We need the turning top ring of a hollow rotary table, 300 a year. Customers bolt their tooling plate to it: they locate on a 185 mm outside diameter, use twenty M5 threads on a 159 mm circle, and want 150 mm clear through the middle.

Heights are from the top of the main bearing's inner ring, z = 0. That ring has a 170 mm bore. Inside it stands a steel hub, 150 mm bore and 170 mm outside, whose top face is at z = -3.2 and can be threaded. Your ring and the hub must grip the bearing ring between them. A seal lip runs on the 185 mm diameter at about z = 9.6. The stationary parts around it reach z = 19.5, and the plate must clear them. Worst loads are 648 Nm of torque, 7,000 N axially and 3,500 N sideways. Coolant and chips are about.

Everything on this ring is concentric, so I turn it from 42CrMo4 tube, drill and tap it, then grind it. The 185 mm outside serves twice, as the plate's pilot and as the seal track. A band of it is induction-hardened to 50 HRC where the lip runs, ending below the tooling threads.

A 170 mm spigot, 3 mm long, enters the bearing bore. The hub's face lies 3.2 mm down, so the ring stops 0.2 mm short of it and all the screw force goes into the bearing ring. The gap is open to the bore and the screw holes, and between dry faces coolant would creep through it, past the spigot and into the bearing. It would also creep down between the hub and the bearing ring, and out underneath. So this ring's shoulder goes on with a thin film of anaerobic liquid gasket, which cures between the clamped faces and doesn't hold them apart. I'm asking the hub's designer for the same on the hub's shoulder.

Twenty M5 screws sit on a 162 mm circle. An M6 head's 11 mm counterbore there would leave only 0.5 mm of wall to the bore; M5 leaves 1.25 mm. At 5 kN each, friction carries 20 x 5,000 x 0.12 x 0.0885 = 1,060 Nm. The tooling threads lie between them, turned by 9°, 10 mm deep. At 30 mm total height, the face stands 7.5 mm above the stationary parts.

CAD program (CadQuery, mm):

```python
"""Output ring. Its z = 0 is the underside of the spigot, 3 mm below the top of the bearing's inner ring."""

import math
import cadquery as cq

BORE = 150  # clear through the whole unit
EDGE = 0.5
METRIC = {4: (0.7, 3.3, 4.5, 8, 7, 3), 5: (0.8, 4.2, 5.5, 9.5, 8.5, 4), 6: (1, 5, 6.6, 11, 10, 5),
          8: (1.25, 6.8, 9, 14, 13, 6), 10: (1.5, 8.5, 11, 17.5, 16, 8)}
MAIN_D = 170
OUTPUT_SEAL = (185, 210, 13)


def circle_of(diameter, count, start=0):
    """Evenly spaced points on a circle."""
    return [(diameter / 2 * math.cos(a), diameter / 2 * math.sin(a)) for a in (math.radians(start + 360 * k / count) for k in range(count))]


RING_PILOT = 3  # the shoulder above it goes on the bearing ring with liquid gasket
OUTPUT_D, OUTPUT_H = OUTPUT_SEAL[0], 30
OUTPUT_SCREWS = circle_of(162, 20)
OUTPUT_SUNK = 6
TOOL_CIRCLE = 159  # output face: twenty M5 threads for the user's plate
TOOL_HOLES, TOOL_THREAD = circle_of(TOOL_CIRCLE, 20, 9), 10


def counterbored(body, points, size, sunk):
    """Clearance holes for socket screws."""
    return (
        body.faces(">Z").workplane(origin=(0, 0, 0))
        .pushPoints(points)
        .cboreHole(METRIC[size][2], METRIC[size][3], sunk)
    )


def tapped(body, points, size, depth):
    """Blind threads, drilled three pitches deeper."""
    return (
        body.faces(">Z").workplane(origin=(0, 0, 0))
        .pushPoints(points)
        .cboreHole(METRIC[size][1], size, depth, depth + 3 * METRIC[size][0])
    )


spigot = cq.Workplane("XY").circle(MAIN_D / 2).extrude(RING_PILOT).faces("<Z").edges().chamfer(EDGE)

ring = (
    cq.Workplane("XY", origin=(0, 0, RING_PILOT))
    .circle(OUTPUT_D / 2)
    .extrude(OUTPUT_H - RING_PILOT)
    .edges("%CIRCLE")
    .chamfer(EDGE)
    .union(spigot)
    .faces(">Z")
    .workplane(origin=(0, 0, 0))
    .hole(BORE)
    .edges(cq.selectors.RadiusNthSelector(0))
    .chamfer(EDGE)
)
ring = counterbored(ring, OUTPUT_SCREWS, 5, OUTPUT_SUNK)
ring = tapped(ring, TOOL_HOLES, 5, TOOL_THREAD)

result = ring
```
